Two exhaust pipes of a small aircraft engine, both 28 mm outside, meet end to end and must come apart for service. This part joins them. Zero is the end of the engine's pipe, to which the part is fixed for good; the other pipe starts 0.5 mm further on. A bought graphite sleeve, 28 x 32 x 25 mm, seals round the second pipe from 15 to 40 mm, and a bought band clamp of 35 mm bore, 12 mm wide, tightens it from 27 mm on. The joint runs at about 450 °C, shakes with a two-stroke engine and stands in the open. We need 120 a year.

At 450 °C and in the rain, 304 stainless is the plain choice, and it welds to the engine's pipe. The part is round apart from its slits, so it is turned from tube and then slit on the mill.

It reaches 12 mm back over the engine's pipe with a 28.1 mm bore, which centres it for welding. Beyond the joint the bore opens from 28.1 to 29 mm over 15 mm, so that the second pipe can enter a little askew. Then comes the 32 mm seat for the graphite, 25 mm deep.

The outside is 35 mm throughout, to suit the clamp, which leaves a wall of 1.5 mm over the seal. A cut 3 mm wide and 15 deep across the mouth makes two slits, so the clamp can close that wall on the graphite. The seal's first 10 mm stay in an unbroken bore, where gas finds no slit.

CAD program (CadQuery, mm):

```python
"""Header socket."""

import cadquery as cq

HEADER_D = 28
EDGE = 0.5  # Corners that stand out are chamfered
START, MOUTH = -12, 40
# (radius, length) points, up the outside and back down the bore
SOCKET = [
    (35 / 2 - EDGE, START),
    (35 / 2, START + EDGE),
    (35 / 2, MOUTH - EDGE),
    (35 / 2 - EDGE, MOUTH),
    (32 / 2 + EDGE, MOUTH),
    (32 / 2, MOUTH - EDGE),
    (32 / 2, 15),
    ((HEADER_D + 1) / 2, 15),
    ((HEADER_D + 0.1) / 2, 0),
    ((HEADER_D + 0.1) / 2, START + EDGE),
    ((HEADER_D + 0.1) / 2 + EDGE, START),
]  # its slit mouth is clamped on a graphite sleeve
SOCKET_SLIT = (3, 15)

width, depth = SOCKET_SLIT
slit = (
    cq.Workplane("XY", origin=(0, 0, MOUTH - depth))
    .rect(40, width)
    .extrude(depth)
)

result = (
    cq.Workplane("XZ")
    .polyline(SOCKET)
    .close()
    .revolve(360, (0, 0, 0), (0, 1, 0))
    .cut(slit)
)
```
